In a rectifier module each diode sits on an insulator that separates it from the earthed baseplate and lets its heat through. This part is that insulator. Datum: its own centre.

- A metal foil of 20.5 x 22 mm with 1 mm corner radii is bonded to the middle of each face at over 1000 °C.
- The baseplate lies 0.5 mm below the lower face.
- Voltage between the faces: 2500 V AC for one minute.
- The way from the upper foil's edge round to the baseplate, through soft gel, must be at least 2.5 mm.
- 110 W enters over a 17.5 mm square; no more than 12 K may be lost across the part.
- Identical parts lie beside it at 25.5 mm pitch along the 20.5 mm side and 27 mm along the other. They must not touch.
- The cheapest material that meets this is wanted.
- 300,000 a year.

Alumina insulates, survives the bonding heat and costs far less than aluminium nitride. Tape cast and fired, it comes out as a plain flat plate that needs no further work.

The thickness of 0.63 mm settles both heat and voltage. The temperature drop is 110 W × 0.63 mm / (24 W/m·K × 306 mm²) = 9.4 K, inside the 12 K allowed. The test's 3.5 kV peak gives 5.6 kV/mm, well under what alumina withstands.

The outline is 24.5 x 26 mm, which leaves 2 mm bare all round the foil. From the foil's edge to the baseplate the way is then 2 + 0.63 + 0.5 = 3.1 mm. Neighbours stay 1 mm apart in both directions; another 0.5 mm of margin would make them touch. The corners are rounded to 1 mm.

The part in CadQuery (millimetres):

```python
"""Tile. The origin is the middle of its lower face, half the thickness below the part's centre."""

import cadquery as cq

RAIL_W = 21
PAD_L = 19.5
FOIL_STEP = 0.5
TILE_T, TILE_MARGIN, TILE_R = 0.63, 2, 1                    # the ceramic isolates the baseplate
FOIL_L, FOIL_W = PAD_L + 2 * FOIL_STEP, RAIL_W + 2 * FOIL_STEP
length = FOIL_L + 2 * TILE_MARGIN
width = FOIL_W + 2 * TILE_MARGIN
radius = TILE_R
thickness = TILE_T

result = (
    cq.Workplane("XY")
    .rect(length, width)
    .extrude(thickness)
    .edges("|Z")
    .fillet(radius)
)
```
